Cables pass through the middle of a robot's elbow reducer. Something has to keep them off the spinning gear and keep the oil off them. All distances run from the lower arm's hub face toward the upper arm.

- The lower arm offers a 56 mm bore right through its hub wall, which is about 23 mm thick behind the hub face.
- The reducer's output, fixed to the same arm, has a 60 mm bore from 0 to 22 mm, which must be shut against oil.
- A gear with a 60 mm bore turns between 22 and 102 mm, at up to 1,070 rpm.
- A lip seal for a 56 mm track sits in the upper arm at 103 to 111 mm and turns through 255° with it.
- The cable bundle is 21 mm thick, and it twists and shifts.
- 1,200 a year are needed.

A plain tube does most of this: 56 mm outside, 48 mm inside, 142 mm long, turned from C45 tube. It is 0.08 mm oversize for its press seat in the arm, and the length under the lip seal is ground.

A collar 59.8 mm across and 19 mm long does two jobs. Its rear face stops on the hub, which sets the depth when pressing in. Its rim fills the reducer's bore and carries an O-ring groove. The 4 mm cord is squeezed to 3.2 mm there, which shuts the oil's way to the cables. The collar ends 3 mm before the turning gear, and beyond it the tube runs about 2 mm clear of the gear's bore.

The tube reaches 117 mm from the hub, 6 mm past the seal. Both ends of the bore are rounded, because the cables rub there each time the elbow moves: to 3 mm in the lower arm, and to 2 mm at the seal's end, where a cone outside takes the other half of the 4 mm wall.

That cone is there for the seal. The upper arm slides on with the seal in it, lip first, and a plain 0.5 mm chamfer would narrow the tube only to 55.1 mm, where a 56 mm seal needs a lead-in down to about 52 mm. The lip could catch and tear, and oil would then reach the cables. So the tube ends in a smooth cone 5.5 mm long at 20° to the axis, which narrows it to 52 mm and starts 0.5 mm past the seal. This leaves almost no flat on the tube's end, so the sleeve is pressed into the arm by the collar's front face.

CAD program (CadQuery, mm):

```python
"""Elbow sleeve. z = 0 is its rear end, inside the lower arm; the hub face lies at z = 25, and z points toward the upper arm."""

import cadquery as cq

LEAD_IN = 0.5
PRESS = 0.02
RV3_BORE = 30
SEAL3 = (56, 72, 8)
SEAL_LEAD = (5.5, 2)  # length and width of the 20 degree cone that leads the lip seal onto the tube


def sleeve_profile(bore, seal, rv_bore, length):
    """Its collar stops on the casting and fills the reducer's bore."""
    r, collar = seal[0] / 2 + 2 * PRESS, rv_bore - 0.1
    return [(bore, 0), (r, 0), (r, 25), (collar, 25), (collar, 44), (r, 44), (r, length - SEAL_LEAD[0]), (r - SEAL_LEAD[1], length), (bore, length)]


SLEEVE3 = sleeve_profile(24, SEAL3, RV3_BORE, 142)
SLEEVE_CORD = 4
root, start, width = RV3_BORE - 0.8 * SLEEVE_CORD, 33, 5.3  # root radius, start, width: the ring shuts the reducer's bore

inner, outer = cq.selectors.RadiusNthSelector(0), cq.selectors.RadiusNthSelector(-1)

tube = cq.Workplane("XZ").polyline(SLEEVE3).close().revolve(360, (0, 0, 0), (0, 1, 0))

# square outside corners: both rims of the collar, then the rear end
tube = tube.edges("%CIRCLE").edges(outer).chamfer(LEAD_IN)
tube = tube.faces("<Z").edges("%CIRCLE").edges(outer).chamfer(LEAD_IN)

# rounded mouths of the bore
tube = tube.faces("<Z").edges("%CIRCLE").edges(inner).fillet(3)
tube = tube.faces(">Z").edges("%CIRCLE").edges(inner).fillet(2)

groove = cq.Workplane("XY", origin=(0, 0, start)).circle(root + 5).circle(root).extrude(width)

result = tube.cut(groove)
```
